A ground ceramic shaft, 3.92 mm across, turns at up to 1,750 rpm in seawater with no other lubricant, and this bearing supports it. The bearing pushes into a rubber pad with a free bore of 7.6 mm and a length of 9 mm, and rests on the pad's end face, which is 13.8 mm across. In the motor a 9 mm ceramic washer on the shaft runs against the bearing's outer face and takes the end thrust. Water has to pass through the bearing to fill the space behind it. Radial play must not exceed 0.05 mm. Each pump has four, so 80,000 a year.

With only water as lubricant, I choose acetal: it runs well on ceramic, does not rust and moulds cheaply. Rubbing speed is modest, 3.14 x 3.92 mm x 1,750 / 60 = 0.36 m/s.

The bore is 4.0 mm, so radial play is 0.04 mm. Moulding shrinkage alone would not hold that, so the bore is moulded small, then drilled and reamed.

The body is 8 mm across, which stretches the pad's bore by 0.4 mm for grip, and 7.5 mm long with a chamfered end. An 11 mm flange, 1.5 mm thick, covers the 9 mm washer and carries its thrust into the pad.

Two grooves, 1.0 to 1.2 mm wide, run the length of the bore and meet a 0.5 mm deep channel across the flange. Water can then flow past the shaft and wet the thrust face even when the washer presses on it.

The part in CadQuery (millimetres):

```python
"""Bushing. The flange takes the end thrust; two grooves wet bore and flange, and flood the rotor."""

import cadquery as cq

DRAFT = 0.5
BORE = 4
BUSH_D = 8
BUSH_L = 7.5
FLANGE_D = 11
FLANGE_T = 1.5
WATER_W = 1.2
WATER_R = 2.7


def turned(outline):
    """A solid of revolution about Z from its (r, z) outline."""
    return cq.Workplane("XZ").polyline(outline).close().revolve(360, (0, 0, 0), (0, 1, 0))


def drafted(length, width, height):
    """A block on the XY plane that narrows upward by the draft."""
    return cq.Workplane("XY").rect(length, width).extrude(height, taper=DRAFT)


bore = BORE

r, end = BUSH_D / 2, FLANGE_T + BUSH_L
bushing = (
    turned([(bore / 2, 0), (FLANGE_D / 2, 0), (FLANGE_D / 2, FLANGE_T), (r, FLANGE_T), (r - 0.1, end - 0.5), (r - 0.4, end), (bore / 2, end)])
    .cut(drafted(WATER_W, 2 * WATER_R, end).rotate((0, 0, 0), (0, 1, 0), 180).translate((0, 0, end)))
    .cut(cq.Workplane("XY").box(WATER_W - 0.2, 2 * FLANGE_D, 1))
)

result = bushing
```
